- Covers the 230 V terminal box on a laboratory pump and keeps spilled water out.
- Datum: the tops of four posts in the box. From the box's centre they stand at X -44 and 77, Y ±56, and take 3.5 mm tapping screws with 6.6 mm heads.
- The box's rim lies 2 mm below the datum. Outside it measures 179.6 x 125.6 mm, with a wall of 2.5 mm.
- Between rim and lid goes a glued foam strip, 3 x 3 mm, 180 x 126 mm outside, squeezed to 2 mm.
- On top, a rubber pad is glued at X 80, Y 0: 22 mm in X, 80 mm in Y, 3 mm thick. It needs a level seat.
- The highest part inside ends 5 mm below the datum.
- Free height above the datum: 40 mm.
- Needed: 3,000 a year.

Water that lands on the lid should run off and drip clear of the joint. The top is therefore crowned, from 8.5 mm in the middle to 4 mm at the ends, and a skirt hangs round the edge. The skirt reaches 3 mm down, 1 mm past the box's rim, with 0.3 mm of play on each side. It also holds the foam strip in place.

I mould it in PC-ABS V0, because it closes over live parts and must not feed a fire. The top is 2.5 mm thick, and its underside follows the crown, so the thickness stays even there.

At each screw the top is notched down to a flat floor of 2.5 mm. That floor lies directly on the post and takes the screw's force without bending the crown. The notches are open to the long sides, so no water stands round the screws.

The screw holes lie 4 mm inside the foam strip's inner edge, so the strip doesn't guard them. Water that creeps under a bare head can pass the 0.35 mm gap round the screw and run out between floor and post, onto live parts. I therefore put a rubber-faced sealing washer for a 3.5 mm screw, at most 10 mm across, under each head, with its rubber down. The notches have room for it: their nearest wall stands 5.7 mm from the screw's axis. With a washer 1.5 mm thick, a 13 mm screw still reaches 9 mm into the post.

At X 80 the crown is only about 5 mm high and slopes. A platform of about 23 x 81 mm, level at 7 mm, carries the rubber pad.

The part in FreeCAD (millimetres):

```python
"""Terminal lid."""

import math

import FreeCAD as App
import Part
from FreeCAD import Vector

TB_WALL = 2.5
LID_SCREWS = [(x, y) for x in (-44, 77) for y in (-56, 56)]
LID_L, LID_W, LID_EDGE, LID_CROWN, LID_SEAT, LID_SKIRT, LID_LIP = 183, 129, 4, 8.5, 2.5, 3, 1.4
PAD_X = 80
PAD_L = 22
PAD_W = 80
PAD_UP = 7


def rounded_rectangle(length, width, radius, centre):
    """A horizontal wire with rounded corners about its centre."""
    arcs = []
    for i, (sx, sy) in enumerate([(1, 1), (-1, 1), (-1, -1), (1, -1)]):
        corner = centre + Vector(sx * (length / 2 - radius), sy * (width / 2 - radius), 0)
        arcs.append(Part.makeCircle(radius, corner, Vector(0, 0, 1), 90 * i, 90 * i + 90))
    edges = []
    for arc, following in zip(arcs, arcs[1:] + arcs[:1]):
        edges += [arc, Part.makeLine(arc.Vertexes[-1].Point, following.Vertexes[0].Point)]
    return Part.Wire(edges)


def tapered_block(length, width, radius, centre, height, taper):
    """A rounded block that narrows from its wide face, which is centred on the given point; a negative height goes down."""
    inset = abs(height) * math.tan(math.radians(taper))
    base = rounded_rectangle(length, width, radius, centre)
    end = rounded_rectangle(length - 2 * inset, width - 2 * inset, radius - inset, centre + Vector(0, 0, height))
    return Part.makeLoft([base, end], True, True)


def lid_body(wall=0):
    """The crowned lid with its screw notches, or with a wall the hollow under it."""
    left = Vector(-LID_L / 2, -LID_W, LID_EDGE - wall)
    top = Vector(0, -LID_W, LID_CROWN - wall)
    right = Vector(LID_L / 2, -LID_W, LID_EDGE - wall)
    crown = Part.Arc(left, top, right).toShape()
    sides = Part.makePolygon([right, Vector(LID_L / 2, -LID_W, 0), Vector(-LID_L / 2, -LID_W, 0), left])
    body = Part.Face(Part.Wire([crown] + sides.Edges)).extrude(Vector(0, 2 * LID_W, 0))

    pad = tapered_block(
        PAD_L + 2 - 2 * wall, PAD_W + 2 - 2 * wall, 4.5 - wall, Vector(PAD_X, 0, 0), PAD_UP - wall, 3
    )
    body = body.fuse(pad).removeSplitter()

    outline = tapered_block(
        LID_L - 3 * wall, LID_W - 3 * wall, 6 - 1.5 * wall, Vector(0, 0, 0), LID_CROWN + 1, 1
    )
    body = body.common(outline)

    notches = []
    for x, y in LID_SCREWS:
        centre = Vector(x, y + (8 if y > 0 else -8), LID_CROWN)
        notches.append(
            tapered_block(
                (24 if x < 0 else 14) + 2 * wall, 28 + 2 * wall, 5 + wall, centre, -(LID_CROWN - LID_SEAT + wall), 3
            )
        )
    return body.cut(notches).removeSplitter()


def lid_skirt(lip=0):
    """The drip edge that hangs over the box's rim, or with a lip the room inside it."""
    outline = rounded_rectangle(LID_L - 2 * lip, LID_W - 2 * lip, 6 - lip, Vector(0, 0, -LID_SKIRT))
    return Part.Face(outline).extrude(Vector(0, 0, LID_SKIRT))


part = lid_body().fuse(lid_skirt()).removeSplitter()
part = part.cut([lid_body(TB_WALL), lid_skirt(LID_LIP)])
# A rubber-faced washer under each screw head, at most 10 mm across, seals these holes.
holes = [Part.makeCylinder(2.1, LID_SKIRT + LID_CROWN, Vector(x, y, -LID_SKIRT)) for x, y in LID_SCREWS]
part = part.cut(holes).removeSplitter()

result = part
Part.show(result)
```
